- Carries four swinging blades under a mower's motor.
- Datum: axis and flat underside, sizes in mm.
- Hub above: flange 31 diameter, spigot 12 diameter and 2.8 long, three M4 threads on radius 11. A 32 mm washer lies below.
- Blades: pivots on radius 68, tips at 90, 2.5 g each. Pivot screws are M4 and reach 7 into the disc.
- Guard above: a ring of radius 38 to 40 comes down to 9.9 above the datum; its ceiling there is at 21.9.
- 2,850 rpm, torque 0.2 N·m, peak 0.45.
- Stones, wet grass; blades are changed often.
- Annual quantity 15,000.

Each blade pulls outward with 0.0025 kg x 0.072 m x (298 rad/s)² = 16 N, and peak torque puts only 14 N on each hub screw. Strength is easy; impact and flatness decide. PA6-GF30 gives both at low mass.

The plate is 3 mm thick, just more than the spigot's length, so the washer clamps the disc and not the spigot. Its radius of 76 mm leaves 14 mm of blade outside. A rim 6 mm high and eight ribs, one at each pivot and one between, keep it flat.

Blades are changed often, so the pivots have 10 mm bosses with 5 mm holes for threaded inserts, not threads in plastic. A ring on radius 42 to 44 rises to 14 mm and stands outside the guard's ring with 4 mm of overlap, to keep clippings from the shaft. The underside is flat, so grass finds little to cling to.

CAD program (FreeCAD, mm):

```python
"""Cutting disc."""

import FreeCAD as App
import Part
from FreeCAD import Vector
from math import cos, radians, sin, tan

DRAFT = 1.0
WALL = 3.0  # thickness of the plate
RIB = 1.8
HUB_SCREW_R = 11
BLADES = 4
BLADE_PIVOT_R = 68
DISC_R = 76
DISC_HUB = (31, 6, 16.5, 19, 12, 2.8)  # flange, its height, boss, whole height, spigot, its height


def polar(radius, count):
    return [(radius * cos(radians(360 * k / count)), radius * sin(radians(360 * k / count))) for k in range(count)]


def post(d, root, tip, at=(0, 0), draft=DRAFT):
    """A round boss or cored hole along z, d across at its root and drafted toward its tip."""
    height = tip - root
    return Part.makeCone(d / 2, d / 2 - height * tan(radians(draft)), height, Vector(*at, root))


def pin(d, root, tip, at=(0, 0)):
    return Part.makeCylinder(d / 2, tip - root, Vector(*at, root))


def rib(start, end, thick, root, tip, angle):
    """A straight rib from radius start to radius end at angle, thick at its root."""
    inset = (tip - root) * tan(radians(0.6))
    half = thick / 2
    # the wedge narrows along y, so it is stood up to narrow along z
    wedge = Part.makeWedge(start, root, -half, -half + inset, start + inset,
                           end, tip, half, half - inset, end - inset)
    return wedge.rotated(Vector(0, 0, 0), Vector(1, 0, 0), 90).rotated(Vector(0, 0, 0), Vector(0, 0, 1), angle)


def turned(profile):
    """A solid of revolution about z from (radius, z) corners."""
    points = [Vector(r, 0, z) for r, z in profile]
    face = Part.Face(Part.makePolygon(points + points[:1]))
    return face.revolve(Vector(0, 0, 0), Vector(0, 0, 1), 360)


HUB_SCREWS = polar(HUB_SCREW_R, 3)
BLADE_PIVOTS = polar(BLADE_PIVOT_R, BLADES)

disc = turned([(DISC_HUB[4] / 2 + 0.05, 0), (DISC_R, 0), (DISC_R - 0.1, 6), (DISC_R - 1.9, 6), (DISC_R - 2, WALL), (44.1, WALL), (43.9, 14), (42.3, 14), (42.1, WALL),
               (DISC_HUB[4] / 2 + 0.05, WALL)])
ribs = [rib(43, DISC_R - 1, RIB, 1, 5.5, 360 * k / (2 * BLADES)) for k in range(2 * BLADES)]
posts = [post(10, 1, 10.4, at) for at in BLADE_PIVOTS]
disc = disc.multiFuse(ribs + posts).removeSplitter()

holes = [pin(5, 0, 8.6, at) for at in BLADE_PIVOTS]
holes += [post(4.3, 0, WALL + 1, at, -DRAFT) for at in HUB_SCREWS]
disc = disc.cut(holes).removeSplitter()

result = disc
Part.show(result)
```
